A double belt pulley in a robot arm runs on this fixed axle, which stands up from a 4 mm steel plate with an 8.2 mm hole. Heights count from the plate's top face: a 10 x 19 x 5 mm bearing starts at 2.5 and is located there, an 8 x 16 x 5 mm bearing starts at 28 and must be free to float 0.3 mm, and belts pull 340 N one way at 23 and 124 N the other way at 7. The pulley's hub begins at 1 with a 19 mm opening and narrows to 11 mm between the bearings, a floor lies 18.5 mm below the face, and the run is 3,000 a year, indoors.

The upper bearing takes about 232 N, which bends the axle by 6.5 N m just above its root. On a 10 mm diameter that is 66 MPa, and the top moves about 0.02 mm, so plain C45 needs no hardening. It is turned, with the bearing seats first, and blackened.

A 17 mm flange, 1.5 mm thick, spreads the clamping on the plate and still fits inside the hub's opening. Above it a smaller shoulder touches only the lower bearing's inner ring. The axle then steps from 10 to 8 mm below the upper bearing. Both seats are 0.01 mm under size, so that the rings slide on.

The top ends 0.3 mm above the upper bearing. A washer under an M4 end screw stops there, holds the pulley on and leaves the float. The M8 stud below is 16 mm long: enough for the plate and a lock nut, and 2.5 mm clear of the floor.

The part in build123d (millimetres):

```python
"""Idler axle."""

import math
from collections import namedtuple
from build123d import *

CLOSE_PLAY = 0.01
LEAD_IN = 0.5
PITCH = {3: 0.5, 4: 0.7, 5: 0.8, 8: 1.25, 10: 1.5, 32: 1.5}
TAP_DRILL = {3: 2.5, 4: 3.3, 5: 4.2, 8: 6.8, 10: 8.5, 32: 30.5}
DRILL_POINT = 140
REAM_STOCK = 0.2
THICK_SHEET = 4
CARRIER_Z = 248.5
Form = namedtuple("Form", "pitch land back tooth width face flange rise")
GT_3, GT_5 = Form(3, 0.38, 0.9, 1.14, 9, 10.5, 1, 2.25), Form(5, 0.57, 1.3, 1.93, 15, 16.5, 1.5, 3)
Belt = namedtuple("Belt", "form small large teeth z")  # z: under the lower flanges
FIRST_BELT = Belt(GT_3, 16, 90, 130, 253.5)
Bearing = namedtuple("Bearing", "name bore d width ring")
LOWER_BEARING, UPPER_BEARING, BEARING_FLOAT = Bearing(6800, 10, 19, 5, 12.9), Bearing(688, 8, 16, 5, 10.6), 0.3
AXLE_FLANGE = (17, 1.5)
AXLE_SHOULDER = 2.5
AXLE_STUD = 16
CUT = Mode.SUBTRACT


def tan(degrees):
    return math.tan(math.radians(degrees))


def pulley_h(form):
    return form.face + 2 * form.flange


def revolved(profile):
    """A solid about z from its half section, (r, z) after (r, z)."""
    return Solid.revolve(Face(Wire.make_polygon([(r, 0, z) for r, z in profile])), 360, Axis.Z)


def turned(profile, places=((0, 0),), mode=Mode.ADD):
    with Locations(*places):
        add(revolved(profile), mode=mode)


Holes = namedtuple("Holes", "mouths out d depth tapped through sink reamed", defaults=(False, False, None, False))
TOP = (0, 0, 1)


def drilled_d(holes):
    return TAP_DRILL[holes.d] if holes.tapped else round(holes.d - REAM_STOCK, 1) if holes.reamed else holes.d


def drilled_depth(holes):
    return holes.depth + (0 if holes.through else 2.5 * PITCH[holes.d] if holes.tapped else 1 if holes.reamed else 0)


def drill(*sets):
    for holes in sets:
        profile = [(holes.d / 2, 0), (holes.d / 2, -holes.depth)]
        if holes.sink:
            profile[:1] = [(holes.sink[0] / 2, 0), (holes.sink[0] / 2, -holes.sink[1]), (holes.d / 2, -holes.sink[1])]
        if drilled_depth(holes) > holes.depth:
            profile += [(drilled_d(holes) / 2, -holes.depth), (drilled_d(holes) / 2, -drilled_depth(holes))]
        r, z = profile[-1]
        profile += [(0, z if holes.through else z - r / tan(DRILL_POINT / 2)), (0, 0)]
        with Locations(*[Location(Plane(mouth, z_dir=holes.out)) for mouth in holes.mouths]):
            add(revolved(profile), mode=CUT)


C = LEAD_IN
AXLE_Z = CARRIER_Z + THICK_SHEET
IDLER_H = pulley_h(GT_3) + pulley_h(GT_5)
BEARING_Z = AXLE_Z + AXLE_SHOULDER, FIRST_BELT.z + IDLER_H - UPPER_BEARING.width
AXLE_TOP = FIRST_BELT.z + IDLER_H + BEARING_FLOAT - AXLE_Z
AXLE_THREAD = Holes([(0, 0, AXLE_TOP)], TOP, 4, 9, tapped=True)


def axle_section():
    """The inner rings slide on and aren't clamped: the lower one lies on the shoulder, the upper one floats under the end screw's washer."""
    (d, t), stud, ring = AXLE_FLANGE, UPPER_BEARING.bore / 2, LOWER_BEARING.ring / 2 - 0.3
    lower, upper, step = (LOWER_BEARING.bore - CLOSE_PLAY) / 2, (UPPER_BEARING.bore - CLOSE_PLAY) / 2, BEARING_Z[1] - AXLE_Z - 0.5
    return [(0, -AXLE_STUD), (stud - 0.9, -AXLE_STUD), (stud, 0.9 - AXLE_STUD), (stud, 0), (d / 2, 0), (d / 2, t), (ring, t), (ring, AXLE_SHOULDER), (lower, AXLE_SHOULDER),
            (lower, step - 2), (upper, step), (upper, AXLE_TOP - C), (upper - C, AXLE_TOP), (0, AXLE_TOP)]


with BuildPart() as axle:
    turned(axle_section())
    drill(AXLE_THREAD)

result = axle.part
```
